- Job: close the rear of an air-fed carriage, hold its springs and seal two sliding tubes.
- Datum: the carriage's rear face, z forward, y up. The face is Ø66 with a Ø37 bore.
- Six springs, Ø9 and 24 N each, sit in Ø12.6 mouths on a 51.4 circle. They need 10.5 mm to go slack.
- Two Ø9 tubes at 210° and 330° on that circle slide 8 mm through O-rings 9 × 1.5.
- An air channel in the face, 2.5 mm wide and 1.5 mm deep on radius 22.2, links the mouths and the tubes' bores. It ends at x ±11.1, beside the rail.
- M3 threads, 13.8 deep: radius 28.5 at 30°, 90° and 150°, and x ±4.3, y −22.5.
- A Ø29.9 motor passes through and tilts 5° about z +35.3.
- A 12 mm wide rail has its top at y −27; a guide block's top is at y −30.
- The carriage must stop after 8 mm against a wall at z −11.
- Air at 0.4 MPa. Yearly need: 300.

At the piston bores alone, air and springs push the plate off with about 0.4 × 6 × 125 + 6 × 24 = 440 N, or 88 N a screw. The spring ends bear directly on it, so I use 303 stainless, turned and then milled, instead of soft aluminium.

It is 3 mm thick, which leaves exactly 8 mm to the wall. The O-rings lie in recesses 2 mm deep, open toward the carriage, so the joint itself traps them. The flat joint is sealed by anaerobic sealant, as its lands are only 0.9 mm wide between the spring mouths and the bore, and 0.55 mm between the lower mouths and the screw holes at x ±4.3. A radial depth of 1.3 mm squeezes the 1.5 mm cord by 13 %, for low drag.

The tilted motor sweeps about Ø36.7 at the rear side, so the bore widens from Ø37 to Ø37.6. Flats clear the guide block by 0.4 mm, and the groove clears the rail by 0.3 mm at its floor and at each side. That makes it 12.6 mm wide: a sliding fit of 12.06 mm would leave 0.03 mm a side, and countersunk screws can't place the plate that closely. The screws are countersunk, since the rear face is the stop. M3 × 16 screws keep up to 13 mm in the carriage, so the springs go slack before the last thread lets go. That holds only if the plate follows the screws: vent the air, back all five out by a turn, and break the sealant's bond before going on.

The part in CadQuery (millimetres):

```python
"""Seat plate. Closes the seat's bores and channel, seats the centring springs and holds the feed tubes' seals."""

import math
import cadquery as cq

GLAND_W = 2
FLOAT_GLAND_DEPTH = 1.3  # 13 % of squeeze, for low drag
RAIL_W = 12
BLOCK_H = 10
GUIDE_H = 13
RAIL_Y = -27
GUIDE_ROOM = 0.3
BLOCK_Y = RAIL_Y - GUIDE_H
SEAT_D = 66
SEAT_BORE = 37
SEAT_FLAT_Y = BLOCK_Y + BLOCK_H + 0.4
PLATE_T = 3
COUNTERSINK_D = 6.72
PLATE_MOUTH_D = 37.6  # the plate's bore widens toward the rear, clear of the tilted motor
PLATE_SCREW_R, PLATE_SCREW_ANGLES, PLATE_SCREW_PAIR = 28.5, (30, 90, 150), (4.3, -22.5)
PISTON_PCD = 51.4
FEED_ANGLES = (210, 330)
FEED_D = 9
FEED_PLAY = 0.6


def section(*corners):
    """Half section of a round piece: corners are (diameter, z) or (diameter, z, chamfer)."""
    points = [cq.Vector(corner[0] / 2, corner[1]) for corner in corners]
    outline = []
    for i, (point, corner) in enumerate(zip(points, corners)):
        neighbours = (points[i - 1], points[(i + 1) % len(points)])
        outline += [point + (other - point).normalized() * corner[2] for other in neighbours] if len(corner) > 2 else [point]
    return cq.Workplane("XZ").polyline(outline).close()


def polar_points(r, angles):
    return [(r * math.cos(math.radians(a)), r * math.sin(math.radians(a))) for a in angles]


FEED_POINTS = polar_points(PISTON_PCD / 2, FEED_ANGLES)
PLATE_SCREWS = [*polar_points(PLATE_SCREW_R, PLATE_SCREW_ANGLES), *((side * PLATE_SCREW_PAIR[0], PLATE_SCREW_PAIR[1]) for side in (-1, 1))]


def from_behind(points, z):
    """Places for holes that enter a rear face."""
    rear = cq.Plane(origin=(0, 0, z), xDir=(1, 0, 0), normal=(0, 0, -1))
    return cq.Workplane(rear).pushPoints([(x, -y) for x, y in points])


def rail_seat(floor):
    """What the plate leaves free for the block and the rail."""
    block = cq.Workplane("XY").center(0, SEAT_FLAT_Y - 5).rect(SEAT_D, 10).extrude(-PLATE_T)
    rail = cq.Workplane("XY").center(0, floor - 5).rect(RAIL_W + 2 * GUIDE_ROOM, 10).extrude(-PLATE_T)  # countersunk screws don't place the plate closely
    return block.union(rail)


plate = (
    section((PLATE_MOUTH_D, -PLATE_T, 0.2), (SEAT_D, -PLATE_T, 0.3), (SEAT_D, 0), (SEAT_BORE, 0))
    .revolve(360, (0, 0, 0), (0, 1, 0))
    .cut(rail_seat(RAIL_Y + GUIDE_ROOM))
    .copyWorkplane(cq.Workplane("XY"))
    .pushPoints(FEED_POINTS)
    .cboreHole(FEED_D + FEED_PLAY / 2, FEED_D + 2 * FLOAT_GLAND_DEPTH, GLAND_W)
    .copyWorkplane(from_behind(PLATE_SCREWS, -PLATE_T))
    .pushPoints([(x, -y) for x, y in PLATE_SCREWS])
    .cskHole(2 * 1.7, COUNTERSINK_D, 90)
)

result = plate
```
